A lid on a watch case has one opening that runs across its top and down its front. A clear part behind the wood closes it against dust, with no bar or joint in the view. Datum: the line where the inner faces of top and front wall meet; mm.

- Opening: 122 wide, to 143 back along the top and 120 down the front.
- The wood is cut back behind the opening: 138 wide, to 151 back and 128 down. Its bearing faces lie 3 outside the inner faces.
- Felt is laid flat over the inner faces and stops 3 short of the datum on both. Nothing may stand inside these faces, except in the corner that the felt leaves free.
- The part is bedded in clear silicone, with room for it round the edge.
- Indoors, 15 to 30 °C; wiped with a cloth.
- 10,000 a year, at low cost.

No joint in the view means one bent piece. Glass bent to a tight corner is dear, so I choose clear acrylic, cut flat by laser and then bent hot over a form.

The recess is 3 mm deep and the felt must lie flat, so the sheet is 3 mm. I bend it to an inside radius of one thickness, 3 mm, which gives 6 mm outside. The inside of the bend fills the corner a little, but it runs out 3 mm from the datum on both faces, where the felt stops. The flat views then run almost into the corner.

The pane is 132 mm wide, 148 mm along the top and 125 mm down the front. That laps the wood by 5 mm on every side and leaves 3 mm round the edge for silicone, which also takes up the difference in growth between acrylic and wood. The four free corners are rounded to 3 mm.

CAD program (CadQuery, mm):

```python
"""Window. Origin where the two inner faces would meet; bent to an inside radius of one thickness."""

import cadquery as cq

SIZE = 180
HEIGHT = 213
WALL = 9
OPENING, SILL, OPENING_BACK, CORNER = 122, 84, 62, 3
PANE = 3
PANE_LAP = 5
INNER = SIZE / 2 - WALL
CEILING = HEIGHT - WALL
PANE_W, PANE_TOP, PANE_FRONT = OPENING + 2 * PANE_LAP, INNER + OPENING_BACK + PANE_LAP, CEILING - SILL + PANE_LAP

pane = (
    cq.Workplane("YZ")
    .moveTo(PANE_TOP, 0)
    .lineTo(PANE_TOP, PANE)
    .lineTo(PANE, PANE)
    .tangentArcPoint((-PANE, -PANE), relative=False)
    .lineTo(-PANE, -PANE_FRONT)
    .lineTo(0, -PANE_FRONT)
    .lineTo(0, -PANE)
    .tangentArcPoint((PANE, 0), relative=False)
    .close()
    .extrude(PANE_W / 2, both=True)
    .edges("(|Z and >Y) or (|Y and <Z)")
    .fillet(CORNER)
)

result = pane
```
